Three of these form the triangle of a moving deck. The payload stands on pads at the deck's corners, so this part does not carry it; it keeps two corners apart and in line.

Datum: the middle of its length, on its outer upright face; distances along it and inward.

- Each end is clamped between two thick plates with a 4 mm gap, by M8 screws 325 and 372 along and 28 inward.
- A corner cover begins 394 along.
- Two braces reach it from inside, 80 to either side of the middle, and bolt on 28 inward with M8, above and below.
- Force between the corners: 7 kN, push or pull, entering at the clamped ends.
- Light, since the deck is accelerated at 0.46 g.
- Indoors, 120 a year.

A channel suits this: the upright web gives depth, the upper flange slips into the clamped gap, and both flanges take the braces. The gap fixes the sheet at 4 mm. It is S235, cut by laser and folded twice, 784 mm long, which leaves 2 mm to each corner cover.

The beam is 100 mm deep with flanges 45 wide. Force enters through the upper flange, 48 mm above the middle, so 7 kN also bends it with 336 N m. With a net section of about 540 mm² and a modulus of 21 cm³ that makes 13 + 16 = 29 MPa. The bolts also lie 12 mm inward of the section's middle, and 7 kN × 12 mm over 3.8 cm³ adds 22 at the flange's rim. At the braces' holes each flange loses 9 mm of its width, and the whole sum rises from 51 to about 65 MPa. All this is low.

So the web can lose weight. Eleven triangular windows, 46 mm high and 65 apart, alternate point up and point down. Slanting bars about 30 mm wide remain between them and carry shear as a lattice does. Square windows of that height would leave upright bars, which bend instead.

CAD program (FreeCAD, mm):

```python
"""Deck beam, drawn lying on its outer face: x runs along it, y points up in the deck and z inward."""

import FreeCAD as App
import Part
from FreeCAD import Vector
from math import cos, radians

COS30 = cos(radians(30))
CLEAR = {3: 3.4, 4: 4.5, 5: 5.5, 6: 6.6, 8: 9, 10: 10.5, 12: 13.5, 16: 17.5}
DECK_T = 4
BEAM_R, BEAM_HALF, BEAM_H, BEAM_FLANGE, BEAM_BOLT_R, BEAM_BOLTS = 328, 392, 100, 45, 300, (372, 325)
BEAM_WINDOWS, BEAM_PITCH, BEAM_WINDOW_H = 11, 65, 46
BRACE_BOLT = 80


def triangle(height, radius, way):
    """An equilateral window with round corners, pointing up (1) or down (-1)."""
    side = (height + radius) / COS30
    a = Vector(-side / 2, -way * height / 2, 0)
    b = Vector(side / 2, -way * height / 2, 0)
    c = Vector(0, way * (height / 2 + radius), 0)
    prism = Part.Face(Part.makePolygon([a, b, c, a])).extrude(Vector(0, 0, DECK_T))
    corners = [e for e in prism.Edges if abs(e.CenterOfMass.z - DECK_T / 2) < 0.01]
    return prism.makeFillet(radius, corners)


def block(width, bottom, radius):
    """A block as long as the beam, from bottom to the flanges' tips, with its two long lower edges rounded."""
    box = Part.makeBox(2 * BEAM_HALF, width, BEAM_FLANGE - bottom, Vector(-BEAM_HALF, -width / 2, bottom))
    edges = [e for e in box.Edges if e.Length > 2 * BEAM_HALF - 1 and abs(e.CenterOfMass.z - bottom) < 0.01]
    return box.makeFillet(radius, edges)


t = DECK_T
beam = block(BEAM_H, 0, 2 * t).cut(block(BEAM_H - 2 * t, t, t))

# round the corners of the flanges
tips = [e for e in beam.Edges if abs(e.CenterOfMass.z - BEAM_FLANGE) < 0.01 and e.Length < t + 0.01]
beam = beam.makeFillet(3, tips)

cutters = []
for k in range(BEAM_WINDOWS):
    window = triangle(BEAM_WINDOW_H, 3, -1 if k % 2 else 1)
    cutters.append(window.translated(Vector((k - BEAM_WINDOWS // 2) * BEAM_PITCH, 0, 0)))

for y, bolts in ((BEAM_H / 2 - t, (BRACE_BOLT, *BEAM_BOLTS)), (-BEAM_H / 2, (BRACE_BOLT,))):
    for x in bolts:
        for side in (1, -1):
            place = Vector(side * x, y, BEAM_R - BEAM_BOLT_R)
            cutters.append(Part.makeCylinder(CLEAR[8] / 2, t, place, Vector(0, 1, 0)))

result = beam.cut(cutters)
Part.show(result)
```
